A needle bearing deep in an aluminium wrist housing could creep out of its seat when the housing warms by 50 K, and something must keep it in. From the face of a 35 mm ball bearing's outer ring, the bore is 35 mm across for 2 mm, then 31 mm down to a depth of 50 mm, where the needle bearing's 22 × 30 mm ring begins. That ring is 16 mm long, and its far end sits against a shoulder. A 22 mm shaft turns inside at up to 2,700 rpm in oil, and the ball bearing's inner ring, about 22 mm across at its face, turns with it. No gear load passes this way. Each arm has two such places, so 400 pieces are needed a year.

The part only fills a gap, so a thin tube between the two outer rings does the job, with no screw or retaining ring deep in the bore. I turn it from 6061 bar, which expands with the housing, so the gap stays the same when warm.

It is 49.85 mm long in a 50 mm space. The missing 0.15 mm makes sure that the ball bearing is never pushed off its seat, and the needle ring can't creep further than that.

The tube is 30.9 mm outside and 26 mm inside. This leaves 2 mm round the shaft for oil, clears the turning inner ring, and still meets the needle ring with a flat face from 27 to 29.9 mm, between the end's 0.5 mm chamfers. At the ball bearing's end a 34.8 mm flange, 1.85 mm thick, lies in the shallow recess and gives a broad face against the outer ring.

The part in CadQuery (millimetres):

```python
"""Needle spacer. z runs down the bore: the face of the ball bearing's outer ring lies at z = 50, the needle bearing's ring begins at z = 100."""

import cadquery as cq

LEAD = 0.5
NIP = 0.15
PINION_BEARING_OD = 35
NEEDLE_BEARING_WIDTH = 16
CARTRIDGE_END = 50
NEEDLE_END = 116
NEEDLE_START, NEEDLE_WAY, SPACER_FLANGE = NEEDLE_END - NEEDLE_BEARING_WIDTH, 31, 2

# between the ball bearing's outer ring and the needle bearing's ring, which so can't walk out
flange = (
    cq.Workplane("XY", origin=(0, 0, CARTRIDGE_END))
    .circle((PINION_BEARING_OD - 0.2) / 2)
    .extrude(SPACER_FLANGE - NIP)
    .edges("%CIRCLE")
    .chamfer(LEAD)
)
sleeve = (
    cq.Workplane("XY", origin=(0, 0, CARTRIDGE_END))
    .circle((NEEDLE_WAY - 0.1) / 2)
    .extrude(NEEDLE_START - NIP - CARTRIDGE_END)
    .faces(">Z")
    .edges()
    .chamfer(LEAD)
)

result = (
    flange.union(sleeve)
    .faces(">Z")
    .workplane(origin=(0, 0, 0))
    .hole(26)
    .edges("%CIRCLE")
    .edges(cq.selectors.RadiusNthSelector(0))
    .chamfer(LEAD)
)
```
